The middle link of a bending arm has two parallel hinges, 18 mm apart, each folding 22.5 degrees. At each hinge a 3 mm plate lies on either side, 20.2 mm between them, with a 5.96 mm trunnion reaching 3 mm inward. A 6 mm pin ties each pair of plates together; it stands below the hinge, 9.6 mm from it, swings 11.25 degrees to either side of the perpendicular, and has to be stopped both ways. Through the middle run a 12 mm air hose, level with the hinges, and a spring of 19 mm, its axis 22 mm below them. All this sits in a rubber tube of 44 mm bore, whose axis is 11 mm below the hinges. Each side carries 3.1 kN on pin and trunnion. 150 a year.

Hose and spring take the middle, so the block is two 3 mm cheeks, 14 mm apart, joined by one web. The web is 7 mm long and 5.4 mm high. It fills what hose and spring leave between them, with 1 mm to the hose.

Under each hinge hole a curved slot, 6.2 mm wide, takes the 6 mm pin. Its ends are the stops for the straight and the folded arm, so no other stop is needed. There 3.1 kN press on 6 × 3 mm, about 170 MPa, again and again. I therefore mill it from 420 and harden it, and grind the hinge holes afterwards.

The outline keeps a radius of 5.6 mm round its corners. It rises 4.6 mm above the hinges, and its upper edges stay about 3.5 mm inside the round bore of the rubber. Four set-ups on the mill reach every face; for 150 a year a casting wouldn't save the grinding.

The part in OpenSCAD (millimetres):

```openscad
// Chain block.

$fn = 96;

SWIVEL = 90;
PIN_D = 6;
PIN_PITCH = 18;
PIN_COUNT = 4;
CHAIN_R = 5.6;
CHAIN_TOP = 4.6;
CHANNEL_W = 14;
PLATE_T = 3;
STOP_R = 9.6;
STOP_PLAY = 0.1;
ARM_HOSE_D = 12;
ARM_SPRING_D = 19;
ARM_SPRING_DROP = 22;
CHAIN_STEP = SWIVEL / PIN_COUNT;
BLOCK_W = CHANNEL_W + 2 * PLATE_T;
eps = 0.5;

function polar(r, angle) = [r * cos(angle), r * sin(angle)];

// Points of an arc, without its last one, where the next arc starts.
function arc(r, from, to, at = [0, 0]) =
    let (n = ceil($fn * abs(to - from) / 360))
    [for (i = [0 : n - 1]) at + polar(r, from + (to - from) * i / n)];

STOP = polar(STOP_R, CHAIN_STEP / 2 - 90);
STOP_X = STOP[0];
STOP_Y = STOP[1];
CHAIN_DROP = CHAIN_TOP - CHAIN_R;

// A plate that leaves the same rim round all its corners.
module chain_face(corners) {
    offset(r = CHAIN_R) polygon(corners);
}

// Under a hinge at the origin. Its ends stop the straight and the bent arm.
module stop_slot() {
    half = CHAIN_STEP / 2 - (STOP_PLAY - 0.01) / STOP_R * 180 / PI;
    r = PIN_D / 2 + STOP_PLAY;
    start = -90 - half;
    end = -90 + half;
    polygon(concat(
        arc(STOP_R + r, start, end),
        arc(r, end, end + 180, polar(STOP_R, end)),
        arc(STOP_R - r, end, start),
        arc(r, start + 180, start + 360, polar(STOP_R, start))
    ));
}

// joins the cheeks, between hose and spring
WEB_L = 7;
WEB_R = 4;
WEB_TOP = -ARM_HOSE_D / 2 - 1;
WEB_BOTTOM = ARM_SPRING_D / 2 - ARM_SPRING_DROP + 0.1;

module link_face() {
    chain_face([
        [-PIN_PITCH / 2, CHAIN_DROP],
        [-PIN_PITCH / 2 - STOP_X, STOP_Y],
        [PIN_PITCH / 2 + STOP_X, STOP_Y],
        [PIN_PITCH / 2, CHAIN_DROP]
    ]);
}

module block() {
    difference() {
        linear_extrude(BLOCK_W, center = true) link_face();

        // channel on either side of the web
        for (way = [1, -1])
            translate([way * (WEB_L + PIN_PITCH) / 2, 0, 0])
                cube([PIN_PITCH, 2 * PIN_PITCH, CHANNEL_W], center = true);

        // room above and below the web, rounded into the cheeks
        rotate([90, 0, 90])
            linear_extrude(2 * WEB_L, center = true)
                for (y = [WEB_TOP + PIN_PITCH / 2, WEB_BOTTOM - PIN_PITCH / 2])
                    translate([y, 0])
                        offset(r = WEB_R)
                            square([PIN_PITCH - 2 * WEB_R, CHANNEL_W - 2 * WEB_R], center = true);

        // stop slots and hinge holes
        for (way = [1, -1])
            translate([way * PIN_PITCH / 2, 0, 0]) {
                linear_extrude(BLOCK_W + 2 * eps, center = true) stop_slot();
                cylinder(d = PIN_D, h = BLOCK_W + 2 * eps, center = true);
            }
    }
}

block();
```
